Inside a robot's wrist, a short shaft takes the drive from a bevel gear to a spur gear. Two are used per arm, so 800 a year.

Datum: the bevel gear's front face. In order along the shaft:
- bevel gear, bore 20 mm, from 0 to 20 mm, held by a 6 mm cross pin at 14 mm
- ball bearing 6004 (20 × 42 × 12 mm), 20 to 32 mm
- a second 6004, 60 to 72 mm
- spur gear, module 2 with 33 teeth, bore 20 mm, 72 to 92 mm; its teeth fill the last 14 mm

Behind the spur gear there is room up to 96 mm, where a fixed cover begins. The shaft passes 10 N m all day and 25 N m at peak, both ways, at up to 2,600 rpm in grease. The gears must come off for repair.

At 25 N m a 20 mm shaft is lightly loaded: 25 N m / 1,571 mm³ = 16 MPa in twist, perhaps double at the pin's hole. The details matter more than the diameter.

A 24 mm collar between 32 and 60 mm keeps the two bearings apart, so no loose spacer is needed. Both ends are ground 0.012 mm over 20 mm, snug in the inner rings.

The bevel gear is pinned through a 6 mm hole, which also fixes it lengthwise. The spur gear has a key 6 mm wide and 14 mm long, set mostly under its teeth. At the peak the seat's flank sees 2.5 kN on 8 × 3.5 mm, about 90 MPa. A retaining ring in a groove at 92 mm holds that gear, and the shaft ends 3.4 mm beyond it.

The shaft is turned from 42CrMo4, which keeps seat and pin hole from being hammered out as the drive reverses.

The model, in build123d:

```python
"""Cross shaft."""

import math
from collections import namedtuple
from build123d import *

STOCK = 3
LEAD = 0.8
SNUG = 0.012
KEYS = {20: (6, 6, 3.5), 24: (8, 7, 4), 35: (10, 8, 5), 40: (6, 6, 3.5), 65: (6, 6, 3.5)}  # DIN 6885 keys by shaft: width, height, depth in the shaft; 40 and 65 are hollow shafts, which take two keys smaller than the standard's choice
KEY_TIGHT = 0.03  # off the width of a key seat (P9)
GEAR_W = 14
PRONG_FLOOR = 88
TRAIN_Y = 100
BEVEL_PIN = 36
CROSS_BEARING = (20, 42, 12)
GLAND = 1.6
GLAND_W = 2.8
Hole = namedtuple("Hole", "at d depth kind pitch", defaults=("drill", 0))  # at: its mouth; kind: drill, tooling, flat, ream, bore, dowel, tap, tap through
Seat = namedtuple("Seat", "at d inner height fit mouth bevel", defaults=(0, STOCK, None, 0, False))  # a milled ring; at: its floor, which a bevel slopes by 45 degrees; fit: bore or spigot
Flat = namedtuple("Flat", "at length width height radius", defaults=(STOCK, 10))  # a milled pad or pocket; at: its floor
Oval = namedtuple("Oval", "at straight radius")  # the middle line of a milled O-ring groove; at: its floor
Gland = namedtuple("Gland", "at bore width depth")  # a round, milled O-ring groove; at: its mouth
Round = namedtuple("Round", "outside inside grooves", defaults=((), ()))  # a turned shape: (diameter, up to z) steps from z = 0; a cone adds its first diameter
Groove = namedtuple("Groove", "face floor start width")  # turned; face and floor are diameters


def polar(r, angle):
    return r * math.cos(math.radians(angle)), r * math.sin(math.radians(angle))


def radial(r, z, angle=0):
    return Plane((*polar(r, angle), z), (0, 0, 1), (*polar(1, angle), 0))


def outline(points):
    """A polygon of (x, y) or (x, y, corner radius)."""
    with BuildSketch() as sketch:
        Polygon(*[p[:2] for p in points], align=None)
        for x, y, *r in points:
            if r:
                fillet(sketch.vertices().sort_by_distance((x, y, 0))[0], r[0])
    return sketch.sketch


def oblong(x0, x1, y0, y1, *r):
    return outline([(x0, y0, *r), (x1, y0, *r), (x1, y1, *r), (x0, y1, *r)])


def raised(sketch, plane, height, draft=0, edge=0):
    """A sketch drawn out from a plane, with draft and a rounded far edge."""
    way = plane.z_dir * math.copysign(1, height)
    face = (plane * sketch).face()
    with BuildPart() as part:
        extrude(face if face.normal_at().dot(way) > 0 else -face, abs(height), taper=draft)
        if edge:
            fillet(part.faces().sort_by(Axis((0, 0, 0), way))[-1].edges(), edge)
    return part.part


def spun(points, plane=Plane.XY):
    """A half section (r, z) revolved about the plane's z."""
    with BuildPart() as part:
        revolve(Plane.XZ * outline(points), Axis.Z)
    return part.part.moved(plane.location)


def barrel(r, z0, z1, plane=Plane.XY, bore=0):
    return spun([(bore, z0), (r, z0), (r, z1), (bore, z1)], plane)


def tap_drill(hole):
    """Diameter and full depth of the hole before tapping, or before reaming for a dowel."""
    if hole.kind == "dowel":
        return hole.d - 0.1, hole.depth + 1
    return round(hole.d - hole.pitch + 0.01, 1), hole.depth + (2 * hole.pitch if hole.kind == "tap" else 0)


def cutter(cut):
    """The room that a hole, seat, flat, gland or oval takes out."""
    if isinstance(cut, Gland):
        return barrel(cut.bore / 2 + cut.width, -cut.depth, 0.5, cut.at, cut.bore / 2)
    if isinstance(cut, Flat):
        return raised(oblong(-cut.length / 2, cut.length / 2, -cut.width / 2, cut.width / 2, cut.radius), cut.at, cut.height + 0.5)
    if isinstance(cut, Oval):
        with BuildPart() as channel:
            with BuildSketch(cut.at):
                SlotCenterToCenter(cut.straight, 2 * cut.radius + GLAND_W)
                SlotCenterToCenter(cut.straight, 2 * cut.radius - GLAND_W, mode=Mode.SUBTRACT)
            extrude(amount=GLAND + 0.5)
        return channel.part
    r = cut.d / 2
    if isinstance(cut, Seat):
        i, top, m = cut.inner / 2, cut.height + 0.5, cut.mouth
        wall = [(r, m - LEAD), (r + LEAD, m), (r, m)] if m and cut.fit == "bore" else []
        core = [(i, m), (i - LEAD, m), (i, m - LEAD)] if m and cut.fit == "spigot" else []
        return spun([(i, 0), (r, (i - r) * cut.bevel), *wall, (r, top), (i, top), *core], cut.at)
    if cut.kind in ("tap", "dowel"):
        d, depth = tap_drill(cut)
        return spun([(0, 0), (r, 0), (r, -cut.depth), (d / 2, -cut.depth), (d / 2, -depth), (0, -depth - 0.3 * d)], cut.at)
    return spun([(0, 0), (r, 0), (r, -cut.depth), (0, -cut.depth - (0.3 * cut.d if cut.kind in ("drill", "tooling") else 0))], cut.at)


def machined(blank, cuts):
    with BuildPart() as part:
        add(blank)
        for cut in cuts:
            if not isinstance(cut, Hole):
                add(cutter(cut), mode=Mode.SUBTRACT)
        for flat in (True, False):
            if holes := [cutter(c) for c in cuts if isinstance(c, Hole) and (c.kind == "flat") == flat]:
                add(holes, mode=Mode.SUBTRACT)
    return part.part


def cored(body, cores):
    with BuildPart() as part:
        add(body)
        for core in cores:
            add(core, mode=Mode.SUBTRACT)
    return part.part


def contour(steps, way):
    """The (r, z) line of turned steps, outside (way 1) or inside (-1), with a chamfer on every corner that stands out."""
    points, z0 = [], 0
    for k, (d, z1, *cone) in enumerate(steps):
        d0, before, after = (*cone, d)[0], [s[0] for s in steps[max(k - 1, 0):k]], [(*s[2:], s[0])[0] for s in steps[k + 1:k + 2]]
        drops = [way * (own - other[0]) / 2 if other else LEAD for own, other in ((d0, before), (d, after))]
        a, b = [min(max(drop, 0), LEAD) if d and not cone else 0 for drop in drops]
        for point in [(d0 / 2 - way * a, z0), (d0 / 2, z0 + a), (d / 2, z1 - b), (d / 2 - way * b, z1)]:
            if not points or math.dist(point, points[-1]) > 1e-6:
                points.append(point)
        z0 = z1
    return points


def turned(shape):
    inside = shape.inside or [(0, shape.outside[-1][1])]
    grooves = [barrel(g.face / 2 + math.copysign(0.5, g.face - g.floor), g.start, g.start + g.width, bore=g.floor / 2) for g in shape.grooves]
    return cored(spun(contour(shape.outside, 1) + contour(inside, -1)[::-1]), grooves)


def key(shaft, length, less=0):
    with BuildPart() as part:
        with BuildSketch():
            SlotOverall(length, KEYS[shaft][0] - less)
        extrude(amount=KEYS[shaft][1])
    return part.part


def key_seat(shaft, z, angle=0):
    return radial(shaft / 2 - KEYS[shaft][2], z, angle)


CARTRIDGE_FLANGE = 6
CARTRIDGE_Y = 42
CARTRIDGE_L = PRONG_FLOOR + CARTRIDGE_FLANGE - CARTRIDGE_Y
CROSS_Y, CROSS_KEY = 22, 14
CROSS_SHAFT = Round([(CROSS_BEARING[0] + SNUG, CARTRIDGE_Y + CROSS_BEARING[2] - CROSS_Y), (24, CARTRIDGE_Y + CARTRIDGE_L - CROSS_BEARING[2] - CROSS_Y), (CROSS_BEARING[0] + SNUG, TRAIN_Y + GEAR_W + 3.4 - CROSS_Y)],
                    grooves=[Groove(CROSS_BEARING[0], 19, TRAIN_Y + GEAR_W - CROSS_Y, 1.3)])  # DIN 471
CROSS_SHAFT_CUTS = [Hole(radial(CROSS_BEARING[0] / 2 + 1, BEVEL_PIN - CROSS_Y), 6, CROSS_BEARING[0] + 2)]
CROSS_KEY_SEAT = key_seat(CROSS_BEARING[0], TRAIN_Y + 4 - CROSS_Y)
body = machined(turned(CROSS_SHAFT), CROSS_SHAFT_CUTS)
cores = [key(CROSS_BEARING[0], CROSS_KEY, KEY_TIGHT).moved(CROSS_KEY_SEAT.location)]

with BuildPart() as part:
    add(body)
    for core in cores:
        add(core, mode=Mode.SUBTRACT)

result = part.part
```
